The first limb of a walking robot's leg joins hip and knee, 63 mm apart, and is in full view. Angles are from the line hip to knee, upward positive: at the hip a pressed-in 3 mm pin turns between bush flanges 3.6 mm apart, a rod drives a 2.5 mm pin 8 mm from the axis at 69°, and when that arm has turned to 128° from level it must meet a stop face 7.2 mm inward of the hip, over a wall that stands 6 mm inward and ends 2.6 mm above the axis; at the knee a 4.96 mm pin turns in the limb between two 9 mm washers pressed with 650 N, and a 1.5 mm dowel 5.6 mm from the knee must be stopped at -17 and 103°. A blocked foot bends the limb with up to 1.65 N m in its plane and 1.1 N m sideways; 240 a year, indoors.

All the interfaces lie in one plane, so the link is milled from aluminium 6061 plate and polished. At 3.42 mm it fits between the bush flanges with 0.09 mm on each side.

Between the joints it is an arc 11.5 mm wide with two 3.4 mm slots, and the edges of outline and slots are rounded by 1.5 mm. Sideways bending governs. Across a slot the two rounded bars have a section modulus of about 11.5 mm³, so 1,100 N mm gives some 95 MPa. The alloy yields at about 240.

The lever is part of the link, so no joint can slip between them. Its end has a radius of 2.3 mm, which meets the stop at the right angle: 8 cos 128° and 2.3 make 7.2 mm. The pin holes at the hip are slightly under size for a press fit. The knee's hole is 5 mm, for running. A curved slot 1.7 mm wide round the knee takes the dowel.

The part in build123d (millimetres):

```python
"""Inner link."""

import math
from build123d import *

LINK_L, LINK_T, LINK_W, LINK_DROP, LINK_EDGE = 63, 3.42, 11.5, 33, 1.5  # drop: the arc's centre off the chord
BOSS_R, THROAT_R, SLOT_W, SLOT_ANGLES = 8, 2, 3.4, (4.3, 32)
ARC_R = math.hypot(LINK_L / 2, LINK_DROP) + BOSS_R
PIN_D = 5
PRESS = 0.03
STOP_R = 5.6
STOP_ANGLE = 105
STOP_D = 1.5
STOP_SLOT = 1.7
KNEE_RANGE = (-122, -2)
LIFT_MID = {"front": 38, "middle": 25, "rear": 25}
BUSH = (3, 4.5, 3, 7.5, 0.75)
LEVER, LEVER_R, LEVER_PIN, ROOT_R = 8, 2.3, 2.5, 4.3
LEVER_MID = 94
LEAD_IN = 0.3  # chamfer at the mouth of a seat


def polar(radius, angle, about=(0, 0)):
    return about[0] + radius * math.cos(math.radians(angle)), about[1] + radius * math.sin(math.radians(angle))


def heading(a, b):
    return math.degrees(math.atan2(b[1] - a[1], b[0] - a[0]))


def meet(a, ra, b, rb, side):
    """The point ra from a and rb from b; side 1 is left of the line from a to b."""
    d = math.dist(a, b)
    return polar(ra, heading(a, b) + side * math.degrees(math.acos((d * d + ra * ra - rb * rb) / (2 * d * ra))), a)


def belt_arcs(circles):
    """Arcs (start, middle, end) of a belt laid anticlockwise round circles; a negative radius is an inside curve."""
    ways = []
    for (a, ra), (b, rb) in zip(circles, circles[1:] + circles[:1]):
        lean = (rb - ra) / math.dist(a, b)
        ways.append(heading(a, b) - (math.copysign(90, lean) if abs(lean) > 1 - 1e-9 else math.degrees(math.asin(lean))))
    arcs = []
    for (centre, r), start, end in zip(circles, ways[-1:] + ways, ways):
        sweep = (end - start) % 360 if r > 0 else -((start - end) % 360)
        arcs.append([polar(r, start + sweep * k / 2 - 90, centre) for k in range(3)])
    return arcs


def belt(circles):
    arcs = belt_arcs(circles)
    edges = [Edge.make_three_point_arc(*arc) for arc in arcs]
    edges += [Edge.make_line(a[2], b[0]) for a, b in zip(arcs, arcs[1:] + arcs[:1]) if math.dist(a[2], b[0]) > 1e-5]
    return Face(Wire(edges))


def arc_slot(centre, radius, start, end, width):
    """Circles of a curved slot with round ends."""
    return [(centre, radius + width / 2), (polar(radius, end, centre), width / 2), (centre, width / 2 - radius), (polar(radius, start, centre), width / 2)]


def seat(d, mouth, floor, both=False):
    """A bore with a lead-in at its mouth, or at both ends."""
    deep, r = math.dist(mouth, floor), d / 2
    far = [(r, deep - LEAD_IN), (r + LEAD_IN, deep)] if both else [(r, deep)]
    return Plane(mouth, z_dir=Vector(floor) - Vector(mouth)).location * turned([(0, 0), (r + LEAD_IN, 0), (r, LEAD_IN), *far, (0, deep)])


def prism(face, z0, z1=150):
    return Solid.extrude(Pos(0, 0, z0) * face, (0, 0, z1 - z0))


def turned(points):
    """A solid of revolution about z from its half section (r, z)."""
    with BuildPart() as piece:
        with BuildSketch(Plane.XZ):
            Polygon(*points, align=None)
        revolve(axis=Axis.Z)
    return piece.part


def arc_centre(bulge):
    return LINK_L / 2, -bulge * LINK_DROP


def link_outline(bulge):
    """Circles of a link from (0, 0) to (LINK_L, 0) that bulges toward +y (1) or -y (-1)."""
    centre, inner = arc_centre(bulge), ARC_R - LINK_W
    near, far = (0, 0), (LINK_L, 0)
    throat = [(meet(centre, inner - THROAT_R, boss, BOSS_R + THROAT_R, way * bulge), -THROAT_R) for boss, way in ((near, -1), (far, 1))]
    return [(near, BOSS_R), throat[0], (centre, -inner), throat[1], (far, BOSS_R), (centre, ARC_R)][::bulge]


def lever_pin_at(hip):
    return polar(LEVER, LEVER_MID - LIFT_MID[hip])


def inner_link_outline(hip):
    """The same with the lift lever, and a root small enough to clear the wall inward of the hip."""
    outer, knee, throat, inner = link_outline(-1)[:4]
    ear = lever_pin_at(hip)
    heel = polar(ARC_R - 3, -127, outer[0])
    return [outer, knee, throat, inner, (meet(inner[0], -inner[1] - 5, ear, LEVER_R + 5, 1), -5), (ear, LEVER_R), ((0, 0), ROOT_R), (heel, 3)]


def link_slots(bulge):
    near, far = SLOT_ANGLES
    return [arc_slot(arc_centre(bulge), ARC_R - LINK_W / 2, bulge * 90 + a, bulge * 90 + b, SLOT_W) for a, b in ((near, far), (-far, -near))]


def stop_slot(pivot, pin_angle, travel, way):
    """The slot that the stop dowel runs in; way is 1 where the dowel turns about this link, -1 where this link turns and the dowel stays."""
    ends = sorted(pin_angle + way * t for t in travel)
    play = math.degrees((STOP_SLOT - STOP_D) / 2 / STOP_R)
    return arc_slot(pivot, STOP_R, ends[0] + play, ends[1] - play, STOP_SLOT)


def knee_stop(travel):
    return stop_slot((LINK_L, 0), STOP_ANGLE, travel, 1)


def link_hole(d, centre=(0, 0)):
    return seat(d, (*centre, LINK_T / 2), (*centre, -LINK_T / 2), both=True)


def link(outline, slots, stops, holes):
    with BuildPart() as piece:
        with BuildSketch():
            add(belt(outline))
            if slots:
                add([belt(slot) for slot in slots], mode=Mode.SUBTRACT)
        extrude(amount=LINK_T / 2, both=True)
        fillet(piece.faces().filter_by(Plane.XY).edges(), LINK_EDGE)
        for stop in stops:
            add(prism(belt(stop), -LINK_T, LINK_T), mode=Mode.SUBTRACT)
        add([link_hole(*hole) for hole in holes], mode=Mode.SUBTRACT)
    return piece.part


def inner_link_holes(hip):
    return [(BUSH[0] - PRESS, (0, 0)), (LEVER_PIN - 0.02, lever_pin_at(hip)), (PIN_D, (LINK_L, 0))]


hip = "middle"

result = link(inner_link_outline(hip), link_slots(-1), [knee_stop(KNEE_RANGE)], inner_link_holes(hip))
```
